A robotic hand is fixed to its arm through this piece, which is bolted to the arm before the hand is slid on. Measured from the arm's flange face and axis, the arm offers four M4 threads on a 25 mm circle at 0, 90, 180 and 270°, a 4 mm pin on the same circle at 315°, and a 31.5 mm centring spigot, 1.5 mm high. The hand brings a round socket of 34.04 mm bore, 7.5 mm deep from the flange face, in a boss of 40 mm outside diameter; three countersunk M3 x 8 screws come in radially through it, 4.5 mm above the face, at 30, 120 and 210°. The joint sees up to 3 N m of bending, indoors. Ten are needed a year.

Two round fits on one axis, the arm's spigot and the hand's socket, make this a turned part. I use 6061-T6 because it has to hold M3 threads. The outside is 34 mm, 0.04 loose in the socket, and 7.5 mm high to fill it. A recess of 31.5 x 1.5 mm takes the spigot, and the middle is bored 12 mm.

The M4 heads must lie below the top, or the hand will not seat. Counterbores of 7.4 x 4.2 mm sink them and leave 1.8 mm of metal between head and recess. The radial M3 threads lie midway between recess and top, with 1.5 mm on either side. At 30° from the nearest M4 they clear its counterbore by about 1 mm. They are tapped 6.2 mm deep; the screws reach 5.3 mm in. At 3 N m the push and pull across 34 mm is about 88 N, which is little for this section. A 0.4 mm chamfer at the top leads the socket on.

The part in build123d (millimetres):

```python
"""Wrist adapter. Bolts to the arm's ISO 9409-1-25-4-M4 flange with that flange's four screws and pin; the boss then slides over it."""

from build123d import *

LEAD_IN, EDGE_BREAK = 0.4, 0.3  # chamfers round the top and at the mouth of the recess
M3 = 3
M3_PITCH = 0.5
ADAPTER_D = 34
ADAPTER_H = 7.5
ADAPTER_BORE = 12
ARM_PCD, ARM_SPIGOT_D, ARM_SPIGOT_H, ARM_PIN_D, ARM_PIN_ANGLE = 25, 31.5, 1.5, 4, 315
M4_CLEAR, M4_HEAD_BORE, M4_HEAD_DEPTH = 4.5, 7.4, 4.2
WRIST_SCREW_ANGLES, WRIST_SCREW_Z, WRIST_TAP_L, WRIST_DRILL_L = (30, 120, 210), 4.5, 6.2, 8


def radial(angle):
    """A plane whose normal runs outward from the wrist's axis along one of its screws."""
    return Plane((0, 0, WRIST_SCREW_Z), x_dir=(0, 0, 1), z_dir=Vector(1, 0, 0).rotate(Axis.Z, angle))


def turned(steps, plane=Plane.XY):
    """A body of revolution about the plane's normal, through (diameter, height) corners."""
    corners = [(0, 0, steps[0][1]), *[(d / 2, 0, h) for d, h in steps], (0, 0, steps[-1][1])]
    return Solid.revolve(Face(Wire.make_polygon(corners)), 360, Axis.Z).moved(plane.location)


with BuildPart() as adapter:
    add(turned([(ADAPTER_D, 0), (ADAPTER_D, ADAPTER_H - LEAD_IN), (ADAPTER_D - 2 * LEAD_IN, ADAPTER_H)]))
    add(turned([(ARM_SPIGOT_D + 2 * EDGE_BREAK, 0), (ARM_SPIGOT_D, EDGE_BREAK), (ARM_SPIGOT_D, ARM_SPIGOT_H), (ADAPTER_BORE, ARM_SPIGOT_H),
                (ADAPTER_BORE, ADAPTER_H)]), mode=Mode.SUBTRACT)
    with Locations((0, 0, ADAPTER_H)):
        with PolarLocations(ARM_PCD / 2, 4):
            CounterBoreHole(M4_CLEAR / 2, M4_HEAD_BORE / 2, M4_HEAD_DEPTH)
        with PolarLocations(ARM_PCD / 2, 1, ARM_PIN_ANGLE):
            Hole(ARM_PIN_D / 2)
    tapped, drilled, core = ADAPTER_D / 2 - WRIST_TAP_L, ADAPTER_D / 2 - WRIST_DRILL_L, M3 - M3_PITCH
    add([turned([(core, drilled), (core, tapped), (M3, tapped), (M3, ADAPTER_D / 2)], radial(angle)) for angle in WRIST_SCREW_ANGLES],
        mode=Mode.SUBTRACT)

result = adapter.part
```
